Needed: the nut of a cable gland, 40,000 a year. It holds a 5 mm solar lead at a terminal box, and seals and grips it as it is tightened.

Datum: the shoulder on the box that stops the nut; z runs outward along the cable.

- Shoulder 16 mm across. Neck M14 x 1.5 from z = 0 to 10.
- A collet sits on the neck's mouth: flange 11.5 mm across, z = 10 to 11.2. Its six fingers end at z = 17.
- With the nut home, the finger tips must be held at 6.4 mm outside diameter. They are bevelled at 20 degrees to the axis over the last 1.2 mm.
- The panel's surface is 9.1 mm from the axis.
- Tightening torque 1 N m.
- Outdoors, salt spray, -30 to 80 C; self-extinguishing.

The bore does the work, in two stages from the open end: an M14 bore, threaded almost to its floor, which clears the collet's flange by 0.15 mm in length, and a 20 degree cone. The cone is 6.4 mm wide at z = 17, exactly where the finger tips must be when the open end meets the shoulder. The grip is therefore set by the stop, not by feel.

Outside, 17 mm leaves 0.6 mm above the panel. A hexagon in that circle would cut into the thin wall over the thread, so eight flutes take the spanner, only in the last 5 mm, where the cone leaves more wall.

At 1 N m the thread pulls with about 1/(0.2 x 0.014) = 360 N, or some 6 MPa in the wall. Flame-retardant PA6 carries that easily. It is injection moulded over an unscrewing core; the nut is 18 mm long, with 1 degree of draft outside.

CAD program (CadQuery, mm):

```python
"""Gland nut. Open at z = 0. A spanner in the flutes of its nose draws it onto the shoulder with 1 N m."""

from math import radians, tan
import cadquery as cq

DRAFT = 1
ROOT_R = 0.4
PLAY = 0.15
SLOPE = tan(radians(DRAFT))
NECK_D = 14
NECK_L = 10
RUN_OUT = 1
NUT_D, NUT_L, NUT_R, NUT_FLUTES, NUT_FLUTE_D, NUT_FLUTE_L = 17, 18, 1, 8, 4, 5
COLLET_L = 7
FLANGE_T = 1.2
TIP_D = 6.4
TIP_A = 20
TIP_SLOPE = tan(radians(TIP_A))


def nut_bore():
    """A relief at the mouth, the M14 x 1.5 thread, room for the collet's flange, and the cone for its fingers."""
    r, floor, tips = NECK_D / 2, NECK_L + FLANGE_T + PLAY, NECK_L + COLLET_L
    return (
        cq.Workplane("XZ")
        .polyline([
            (0, 0), (r + PLAY, 0), (r, RUN_OUT), (r, floor - ROOT_R), (r - ROOT_R, floor),
            (TIP_D / 2 + (tips - floor) * TIP_SLOPE, floor),
            (TIP_D / 2 - (NUT_L - tips) * TIP_SLOPE, NUT_L), (0, NUT_L),
        ])
        .close()
        .revolve(360, (0, 0, 0), (0, 1, 0))
    )


flute = cq.Solid.makeCone(NUT_FLUTE_D / 2, NUT_FLUTE_D / 2 + NUT_L * SLOPE, NUT_L)
flutes = (
    cq.Workplane("XY", origin=(0, 0, NUT_L - NUT_FLUTE_L))
    .polarArray((NUT_D - NUT_R) / 2, 0, 360, NUT_FLUTES)
    .eachpoint(lambda loc: flute.moved(loc), True)
)

nut = (
    cq.Workplane("XZ")
    .polyline([(0, 0), (NUT_D / 2, 0), (NUT_D / 2 - NUT_L * SLOPE, NUT_L), (0, NUT_L)])
    .close()
    .revolve(360, (0, 0, 0), (0, 1, 0))
    .faces(">Z")
    .edges()
    .fillet(NUT_R)
    .cut(flutes)
    .cut(nut_bore())
)

# the rim of the bore in the nose
rim = cq.selectors.BoxSelector(
    (-TIP_D / 2, -TIP_D / 2, NUT_L - 0.1), (TIP_D / 2, TIP_D / 2, NUT_L + 0.1), boundingbox=True
)
result = nut.faces(">Z").edges(rim).fillet(ROOT_R)
```
